- Sits in a tapered outer wing, 50 mm outboard of the frame around the aileron servo's opening. It steadies the skin strips that start again there.
- At this place the wing is 271 mm from nose to tail and 37 mm deep, with 1 mm skins.
- Measured behind the nose and above the flat underside: spar tube, 20 mm across, at 55 and 18 mm; leading-edge rod, 8 mm, at 5 and 12 mm.
- Strips 5 mm square lie under both skins at 13.5, 27.5, 38.5, 49.5, 60.5 and 70% of the chord.
- The front of the web that closes the wing ahead of the aileron is 206 mm behind the nose.
- A 2 mm lead to the tip light passes through.
- Air load: 55 N at 3 g. 120 a year.

The rib must stop at the aileron's web and give it an edge to be glued to, so the profile is cut off square there instead of running to the tail. It is laser-cut from 4 mm birch plywood.

The wing tapers while the cut edge is square. The outline therefore follows the smaller, outboard face, less 0.18 mm for glue.

The spar passes through a 20.4 mm hole with more than 6 mm of wood above and below. Twelve notches hold the strips, including the three in the lower skin that begin just inboard. An open round seat takes the leading-edge rod.

One 19 mm hole at 55% of the chord saves weight and passes the light's lead.

CAD program (build123d, mm):

```python
"""Servo rib.

x points forward and z up. The wing's nose lies at x = 75.2 and its flat underside at z = 20.1; y = 0 is the middle of the plywood.
"""

import math
from functools import cache
from build123d import *

BOND = 0.09  # each piece's share of a glue line
GAP = 0.2  # frames to the skins, and tubes to their holes
BED = 2 * BOND  # ribs, blocks and plates on the inside of a skin
WING_SKIN = 1
INCIDENCE = 2.2
WING_UPPER = (0.08, 0.32, 0.7, 0.21)
WING_LOWER = (0.03, 0.07, 0.3, math.tan(math.radians(INCIDENCE)))  # flat underside
EDGE_LAND = 1.5  # half the thickness of a trailing edge
SEAT_Z = 8  # underside of the centre section
ROOT_NOSE, ROOT_CHORD, SPLIT_Y = 90, 358, 675
TIP_NOSE = 62
TIP_CHORD = 193
TIP_Y = 1500
TIP_RISE = 23
RIB = 4
OUTER_RIB_Y = (678, 776, 922, 1110, 1300, TIP_Y - RIB / 2 - BOND)
RIB_HOLES = (0.44, 0.55, 0.66)  # shares of the chord; the last is the way of the plug
SPAR_X = 20
SPAR_Z = 35
REAR_SPAR_X = -172
REAR_SPAR_Z = 21
JOINER_D = 29.9
JOINER_REACH = 250
PIN_D = 9.9
PIN_IN = 105
OUTER_SPAR_D = 20
OUTER_SPAR_Y = (790, 935, 1498)
DIHEDRAL = 1
STRINGER, STRINGER_BED, STRINGER_AT = 5, 0.195, (0.135, 0.275, 0.385, 0.495, 0.605, 0.7, 0.81)  # side, glue line, and shares of the chord
NOSE_ROD = 8
ROD_BED = 0.13
AILERON_Y = (782, 1488)
AILERON_HINGE = 0.78
AILERON_HORN_Y = 1050
HINGE_GAP = 1
WING_PLUG = (14, 20, 15)
SERVO_W = 20
ARM = 22
LINK = 90
UP = (0, 0, 1)
OUT = (0, 1, 0)
IN = (0, -1, 0)
SIDES = (1, -1)


def spot(place, *point):
    return (place * Pos(*point)).position


def elbow(legs, angle):
    """A line that comes along y to the origin, and there turns toward z."""
    return [Vector(IN) * legs[0], Vector(0, 0, 0), Vector(OUT).rotate(Axis.X, angle) * legs[1]]


def crossing(ends, y):
    """x and z where a spar passes a station."""
    a, b = map(Vector, ends)
    point = a + (b - a) * ((y - a.Y) / (b.Y - a.Y))
    return point.X, point.Z


class Surface:
    """A straight-tapered lifting surface along y. Each end is (y, x of the nose, chord, z of the trailing edge)."""

    def __init__(self, first, last, upper, lower, incidence=0, land=EDGE_LAND):
        self.first, self.last, self.form, self.land = first, last, {1: upper, -1: lower}, land
        self.aft, self.up = Vector(-1, 0).rotate(Axis.Z, incidence), Vector(0, 1).rotate(Axis.Z, incidence)
        self.sweep = (last[1] - first[1]) / (last[0] - first[0])

    def station(self, y):
        share = (y - self.first[0]) / (self.last[0] - self.first[0])
        return [a + (b - a) * share for a, b in zip(self.first[1:], self.last[1:])]

    def chord(self, y):
        return self.station(y)[1]

    def flat(self, y, back, high):
        """(x, z) of a point so far behind the nose and above the chord."""
        nose, chord, z = self.station(y)
        return Vector(nose, z - chord * self.aft.Y) + self.aft * back + self.up * high

    def point(self, y, share, high=0):
        x, z, _ = self.flat(y, share * self.chord(y), high)
        return Vector(x, y, z)

    def run(self, y, side, back, inset=0):
        """Height of the straight run over the chord."""
        slope = self.form[side][3]
        return side * (self.land + slope * (self.chord(y) - back) - inset * math.hypot(1, slope))

    def poles(self, y, side, inset=0, rim=0):
        nose, crest, straight, slope = self.form[side]
        chord = self.chord(y)
        return [(inset, side * rim), (inset, side * (nose * chord + self.land - (1.25 - 2 * slope) * inset)),
                *((back, self.run(y, side, back, inset)) for back in (crest * chord, straight * chord, chord - inset))]

    def height(self, y, side, share, inset=0):
        poles, back = self.poles(y, side, inset), share * self.chord(y)
        if back >= poles[3][0]:
            return self.run(y, side, back, inset)
        curve = [[sum(math.comb(3, k) * (t / 200) ** k * (1 - t / 200) ** (3 - k) * poles[k][i] for k in range(4)) for i in (0, 1)] for t in range(201)]
        (x0, z0), (x1, z1) = next(pair for pair in zip(curve, curve[1:]) if pair[1][0] >= back)
        return z0 + (z1 - z0) * (back - x0) / (x1 - x0)

    def depth(self, y, share):
        return self.height(y, 1, share) - self.height(y, -1, share)

    def middle(self, y, share):
        return self.point(y, share, (self.height(y, 1, share) + self.height(y, -1, share)) / 2)

    def on_skin(self, y, side, share, inset=0):
        return self.point(y, share, self.height(y, side, share, inset))

    def tangent(self, y, side, share, inset=0):
        """So deep under a skin: y along the skin's straight line, z outward."""
        ahead, origin, behind = (self.on_skin(y, side, share + step, inset) for step in (-0.01, 0, 0.01))
        line = self.on_skin(y + 100, side, share, inset) - origin
        normal = (ahead - behind).cross(line) * side
        return Location(Plane(origin, line.cross(normal), normal))

    def stringer_seat(self, y, side, share):
        """A stringer lies on its edges at the tip, where the skin is most curved."""
        inset, tip = WING_SKIN + STRINGER_BED, self.last[0]
        seat = self.tangent(y, side, share, inset)
        edges = (self.on_skin(tip, side, share + way * STRINGER / 2 / self.chord(tip), inset) for way in SIDES)
        return seat * Pos(0, 0, min(Plane(seat).to_local_coords(edge).Z for edge in edges))

    def in_nose(self, y, diameter):
        """The middle of a rod that lies in the leading edge."""
        return self.point(y, (WING_SKIN + ROD_BED + diameter / 2 * math.hypot(1, self.sweep)) / self.chord(y))

    def flank(self, y, side, inset=0, rim=0):
        points = [self.flat(y, *pole) for pole in self.poles(y, side, inset, rim)]
        return [Edge.make_bezier(*points[:4]), Edge.make_line(*points[3:])]

    def half(self, y, side, inset=0):
        """A half section: the outside ends at the glue line, the inside runs past it."""
        edges = self.flank(y, side, inset, 0 if inset else BOND)
        low = side * (-1 if inset else BOND)
        rest = [edges[1] @ 1, self.flat(y, self.chord(y) - inset, low), *([self.flat(y, inset, low)] if inset else []), edges[0] @ 0]
        return [Plane.XZ.offset(-y) * edge for edge in edges + [Edge.make_line(a, b) for a, b in zip(rest, rest[1:])]]

    def section(self, y, inset=0):
        upper, lower = self.flank(y, 1, inset), self.flank(y, -1, inset)
        return Face(Wire([*upper, Edge.make_line(upper[1] @ 1, lower[1] @ 1), *lower[::-1]]))

    def body(self, side, inset=0, past=-BOND):
        """A ruled loft from end to end, whose straight runs are true planes."""
        ends = [self.half(y, side, inset) for y in (self.first[0] - past, self.last[0] + past)]
        nose, *runs = zip(*ends)
        flats = [Face(Wire.make_polygon([a @ 0, a @ 1, b @ 1, b @ 0])) for a, b in runs]
        return Solid(Shell([Face.make_surface_from_curves(*nose), *flats, *(Face(Wire(end)) for end in ends)]))

    def hinge(self, y, share):
        """On the hinge line in the upper face: x forward, y along it, z outward."""
        origin = self.on_skin(y, 1, share)
        line = (self.on_skin(y + 100, 1, share) - origin).normalized()
        normal = (origin - self.on_skin(y, 1, 1)).cross(line)
        return Location(Plane(origin, line.cross(normal), normal))

    def underside(self, y, share):
        """Under the hinge line in the lower face: x forward, y along it, z inward."""
        hinge, edge = Plane(self.hinge(y, share)), self.on_skin(y, -1, 1)
        normal = (self.on_skin(y, -1, share) - edge).cross(self.on_skin(y + 100, -1, 1) - edge).normalized()
        return Location(Plane(hinge.origin - normal * (hinge.origin - edge).dot(normal), hinge.y_dir.cross(normal), normal))


class Control:
    """A surface on a strip hinge, with the places of its horn and servo."""

    def __init__(self, surface, ends, share, horn_y):
        self.surface, self.ends, self.share = surface, ends, share
        self.hinge, self.under = surface.hinge(horn_y, share), surface.underside(horn_y, share)
        self.servo = self.under * Pos(LINK, 0, 0)
        self.ball = spot(self.hinge.inverse() * self.under, 0, 0, SERVO_W / 2 - ARM)

    def cut_x(self, y):
        """Where the fixed skins end."""
        return self.surface.on_skin(y, 1, self.share).X + HINGE_GAP

    def flat(self, side):
        return Plane(self.hinge if side > 0 else self.under)

    def on_flat(self, side, y, back=0):
        """On a skin's straight run, so far behind where the fixed skins end."""
        return self.flat(side).intersect(Axis((self.cut_x(y) - back, y, 0), UP))

    def spar_plane(self):
        a, b = (Vector(self.cut_x(y), y, 0) for y in self.ends)
        return Plane(a, b - a, (b - a).cross(Vector(UP)))


EDGE_Z = SEAT_Z + EDGE_LAND
CENTRE = Surface((-SPLIT_Y, ROOT_NOSE, ROOT_CHORD, EDGE_Z), (SPLIT_Y, ROOT_NOSE, ROOT_CHORD, EDGE_Z), WING_UPPER, WING_LOWER, INCIDENCE)
OUTER = Surface(CENTRE.last, (TIP_Y, TIP_NOSE, TIP_CHORD, EDGE_Z + TIP_RISE), WING_UPPER, WING_LOWER, INCIDENCE)
AILERON = Control(OUTER, AILERON_Y, AILERON_HINGE, AILERON_HORN_Y)
AT_OUTER_SPAR = Pos(SPAR_X, OUTER_SPAR_Y[1], SPAR_Z)
OUTER_SPAR = elbow((OUTER_SPAR_Y[1] - OUTER_SPAR_Y[0], OUTER_SPAR_Y[2] - OUTER_SPAR_Y[1]), DIHEDRAL)


def rib(surface, y, spars, shares, control=None, stringers=(), rod=0):
    """A rib at y, with holes for spars (x, z, diameter) and for lightness and cables, notches for stringers and a seat for the nose rod."""
    small = min(y - RIB / 2, y + RIB / 2, key=surface.chord)
    end = max(control.cut_x(y - RIB / 2), control.cut_x(y + RIB / 2)) + RIB + 0.02 if control else surface.point(y, 1).X + 20
    with BuildPart() as piece:
        with BuildSketch(Plane.XZ):
            add(surface.section(small, WING_SKIN + BED))
            with Locations((end, 0)):
                Rectangle(200, 200, align=(Align.MAX, Align.CENTER), mode=Mode.SUBTRACT)
            for x, z, diameter in spars:
                with Locations((x, z)):
                    Circle(diameter / 2 + GAP, mode=Mode.SUBTRACT)
            for share in shares:
                centre, room = surface.middle(y, share), round(surface.depth(y, share)) - 12
                with Locations((centre.X, centre.Z)):
                    Circle((min(room, WING_PLUG[0] + GAP) if share == RIB_HOLES[-1] else room) / 2, mode=Mode.SUBTRACT)
            for seat in (Plane(surface.stringer_seat(y, side, share)) for side in SIDES for share in stringers):
                with Locations((seat.origin.X, seat.origin.Z)):
                    width = STRINGER / abs(seat.y_dir.Y) + RIB * abs(seat.y_dir.X) + GAP
                    Rectangle(2 * STRINGER + GAP, width, rotation=math.degrees(math.atan2(seat.z_dir.Z, seat.z_dir.X)), mode=Mode.SUBTRACT)
            if rod:
                x, _, z = surface.in_nose(small, rod)
                with Locations((x, z)):
                    Circle(rod / 2 + GAP, mode=Mode.SUBTRACT)
                with Locations((x - rod / 4, z)):
                    Rectangle(2 * rod, 4 * rod, align=(Align.MIN, Align.CENTER), mode=Mode.SUBTRACT)
        extrude(amount=RIB / 2, both=True)
    return piece.part


@cache
def outer_rib(index):
    y = OUTER_RIB_Y[index]
    x, z = crossing([AT_OUTER_SPAR.position + point for point in OUTER_SPAR[1:]], y)
    spars = [(SPAR_X, SPAR_Z, JOINER_D) if y < SPLIT_Y + JOINER_REACH else (x, z, OUTER_SPAR_D)] + [(REAR_SPAR_X, REAR_SPAR_Z, PIN_D)] * (y < SPLIT_Y + PIN_IN)
    notches = (STRINGER_AT[:-1], NOSE_ROD) if OUTER_RIB_Y[0] < y < OUTER_RIB_Y[-1] else ()
    return rib(OUTER, y, spars, RIB_HOLES[1:2] if index else RIB_HOLES[1:], AILERON if AILERON_Y[0] < y < AILERON_Y[1] else None, *notches)


result = outer_rib(3)
```
